- Holds one corner of a meal cart's plastic skirt to the steel chassis. Heights are from the floor, distances from the cart's centre plane.
- Stands on a 5 mm steel corner plate, top face at 296, which reaches from 274 to 354 outward and 80 along the cart.
- The plate has two tapped M5 holes, whose bolts stand 1 mm out of its top. At the cart's front corners one lies 340 outward, its edge 0.6 from the stay's side. At the rear corners one lies 320 outward, its edge 2.6 short of the stay's inner end. Both threads must stay free of weld.
- Takes three M6 screws through the skirt at heights 197, 256 and 329. The skirt's inner face lies there at 422, 412.5 and 410.6, and leans inward by 1.5 degrees going up. The wall is 6 thick and steps in near height 240.
- The skirt's deck closes the space above at 356.
- The whole skirt weighs under 10 kg. Allow a 300 N kick at any screw.
- The skirt comes off for service; floors are mopped.
- 200 a year.

Three screws on a stepped, leaning wall must meet one rigid piece that reaches outward from a plate ending at 354 mm. A flat profile stood on edge does this without a bend, so I laser cut it from 10 mm S235, weld it to the corner plate and coat it with the chassis.

A 20 mm high foot runs from 325 mm, which gives about 29 mm of weld along each side, with none across the inner end. At the front corners a full weld on the side next to the M5 hole would run into its thread, so that side gets only an 8 mm run at each end of the 29 mm. The other side alone then holds the kick at the lowest screw: 300 x 99 = 29,700 N·mm on 3 x 29² / 6 = 420 mm³, with a 3 mm throat, is 71 MPa. The upright's outer edge has three 20 mm pads that follow the skirt's lean. Between them it falls back to 405 mm, so only the pads touch.

The screws go into the plate's edge, tapped M6 and 14 mm deep, square to the skirt. Ten millimetres of plate leaves 2 mm beside each thread.

A 300 N kick at the lowest screw acts 109 mm below the foot's middle: 32,700 N·mm on 10 x 20² / 6 = 667 mm³ is 49 MPa.

CAD program (OpenSCAD, mm):

```openscad
// Corner stay. Stands on a gusset and takes three of the skirt's screws; its x runs outward and its y is the height.

$fn = 96;
eps = 0.01;

DECK = 356;
TUBE = 60;
RAIL_Y = 350;
UNDER = DECK - TUBE;
SKIRT_Z = [160, 362];
SKIRT_Y = 421;
SKIRT_DRAFT = 1.5;
BAND_Z = 238;
BAND_OUT = 8;
SKIRT_T = 6;
SKIRT_SCREW_Z = [197, 256, 329];
STAY_T = 10;
STAY_TAP = 14;

function unit(v) = v / norm(v);

// The points of one corner (x, y) or (x, y, radius) between its neighbours.
function corner_points(before, corner, after) =
    let (here = [corner[0], corner[1]], r = len(corner) > 2 ? corner[2] : 0)
    r == 0 ? [here] :
    let (
        back = unit([before[0], before[1]] - here),
        on = unit([after[0], after[1]] - here),
        half = acos(back * on) / 2,
        centre = here + unit(back + on) * r / sin(half),
        first = here + back * r / tan(half) - centre,
        start = atan2(first[1], first[0]),
        turn = sign(back[1] * on[0] - back[0] * on[1]) * (180 - 2 * half),
        steps = ceil($fn * abs(turn) / 360)
    )
    [for (i = [0 : steps]) let (a = start + turn * i / steps) centre + r * [cos(a), sin(a)]];

// A face through corners (x, y) or (x, y, radius).
module outline(corners) {
    n = len(corners);
    polygon([for (k = [0 : n - 1])
        each corner_points(corners[(k + n - 1) % n], corners[k], corners[(k + 1) % n])]);
}

// Half the width of the skirt at a corner, d under its outer face.
function skirt_side(z, d = 0) =
    SKIRT_Y + (z < BAND_Z ? BAND_OUT : 0) - (z - SKIRT_Z[0]) * tan(SKIRT_DRAFT) - d;

SIDE_NORMAL = [cos(SKIRT_DRAFT), sin(SKIRT_DRAFT)];

pads = [for (z = SKIRT_SCREW_Z) [for (h = [-10, 10]) [skirt_side(z + h, SKIRT_T), z + h]]];
foot = RAIL_Y - 25;
back = RAIL_Y + 36;
front = RAIL_Y + 55;
last = len(pads) - 1;
edge = [
    for (i = [0 : last - 1]) each [
        pads[i][0],
        pads[i][1],
        [front, pads[i][1][1], 3],
        [front, pads[i + 1][0][1], 3]
    ],
    each pads[last]
];

difference() {
    translate([0, 0, -STAY_T / 2])
        linear_extrude(STAY_T)
            outline([
                [foot, UNDER],
                [back, UNDER, 5],
                [back, pads[0][0][1], 3],
                each edge,
                [back, pads[last][1][1], 3],
                [back, UNDER + 20, 5],
                [foot, UNDER + 20, 3]
            ]);

    for (z = SKIRT_SCREW_Z)
        translate([skirt_side(z), z] - SIDE_NORMAL * SKIRT_T * SIDE_NORMAL[0])
            rotate([0, -90, SKIRT_DRAFT])
                translate([0, 0, -eps])
                    cylinder(d = 6, h = STAY_TAP + eps);
}
```
